When a prosthetic foot lands, its heel should give before the steel leaf inside it does; that is this part's work. It stands on the flat inner floor of a soft foot shell, under the leaf. With the shin's axis as datum, the leaf's covered underside is 19.6 mm above the floor and rises 13° toward the heel. The leaf is 54 mm wide, and its round heel ends 52 mm behind the axis. The shell's heel is 67 mm wide inside at 18 mm behind the axis, 53 mm at 42 mm, and ends 58 mm behind. It is a left foot: the heel's middle lies about 3 mm to the outer side of the axis, and ahead of the axis the arch narrows the shell on the inner side. Each landing brings up to 1,050 N, three million times, and rain or sweat may get in. The shell must still pull off the leaf for service. 100 a year.

The cushion is a wedge that fills the space between floor and leaf, so there is no free travel before it works. Its top is cut at the leaf's 13°, and its height grows from about 9 mm in front to 33 mm at the heel, where the landing needs the most give.

Microcellular polyurethane of 0.5 g/cm³ recovers after each step and takes up little water. It is milled from a block, which needs no mould at this volume. The plan covers about 5,400 mm², but a landing bears mainly on what lies under the leaf behind the axis. That is about 2,500 mm², so 1,050 N makes about 0.42 MPa there.

The heel is rounded to 29.5 mm and reaches close to the shell's back wall, so the cushion can't creep backwards. It ends 45 mm ahead of the axis. A 3 mm bevel clears the shell's inner corner. It is glued to the shell only, and so comes off with it.

The part in CadQuery (millimetres):

```python
"""Heel cushion. Microcellular polyurethane of 0.5 g/cm3. It fills the heel to its back wall, and stays in the shell when that is pulled off."""

from math import asin, atan2, cos, hypot, pi, radians, sin
import cadquery as cq

SHELL_WALL = 2.5
SOCK_T = 0.8
KEEL_HEEL = 118
KEEL_SLOPE = 13
KEEL_R = 200
KEEL_TOE = 50
KEEL_TIP = -158
CUSHION_HEEL, CUSHION_FRONT, CUSHION_SIDES, CUSHION_CORNER, CUSHION_BEVEL = (2.5, 27, 29.5), -45, (-20, 35), 10, 3
KEEL_FLOOR = SHELL_WALL + SOCK_T
KEEL_BEND = (KEEL_TIP + KEEL_TOE + KEEL_R * sin(radians(KEEL_SLOPE)), KEEL_FLOOR + KEEL_R * (1 - cos(radians(KEEL_SLOPE))))
KEEL_END = (KEEL_BEND[0] + KEEL_HEEL * cos(radians(KEEL_SLOPE)), KEEL_BEND[1] + KEEL_HEEL * sin(radians(KEEL_SLOPE)))


def belt(*wheels):
    """Outline of a belt laid anticlockwise round circles (x, y, r)."""
    ways = []
    for (x0, y0, r0), (x1, y1, r1) in zip(wheels, wheels[1:] + wheels[:1]):
        ways.append(atan2(y1 - y0, x1 - x0) - asin((r1 - r0) / hypot(x1 - x0, y1 - y0)))

    def touch(wheel, way):
        x, y, r = wheel
        return (x + r * sin(way), y - r * cos(way))

    wire = cq.Workplane("XY").moveTo(*touch(wheels[0], ways[0]))
    for wheel, before, after in zip(wheels[1:] + wheels[:1], ways, ways[1:] + ways[:1]):
        turn = (after - before) % (2 * pi)
        wire = wire.lineTo(*touch(wheel, before)).threePointArc(touch(wheel, before + turn / 2), touch(wheel, after))
    return wire.close()


CUSHION = belt(CUSHION_HEEL, *[(x - way * CUSHION_CORNER, CUSHION_FRONT + CUSHION_CORNER, CUSHION_CORNER) for way, x in zip((-1, 1), CUSHION_SIDES)])
CUSHION_TOP = cq.Plane(
    origin=(0, KEEL_END[0], KEEL_END[1] - SHELL_WALL),
    xDir=(1, 0, 0),
    normal=(0, -sin(radians(KEEL_SLOPE)), cos(radians(KEEL_SLOPE))),
)

above = cq.Workplane(CUSHION_TOP).workplane(offset=-SOCK_T).rect(200, 300).extrude(50)

result = (
    CUSHION.extrude(KEEL_END[1])
    .faces("<Z").edges().chamfer(CUSHION_BEVEL)
    .cut(above)
)
```
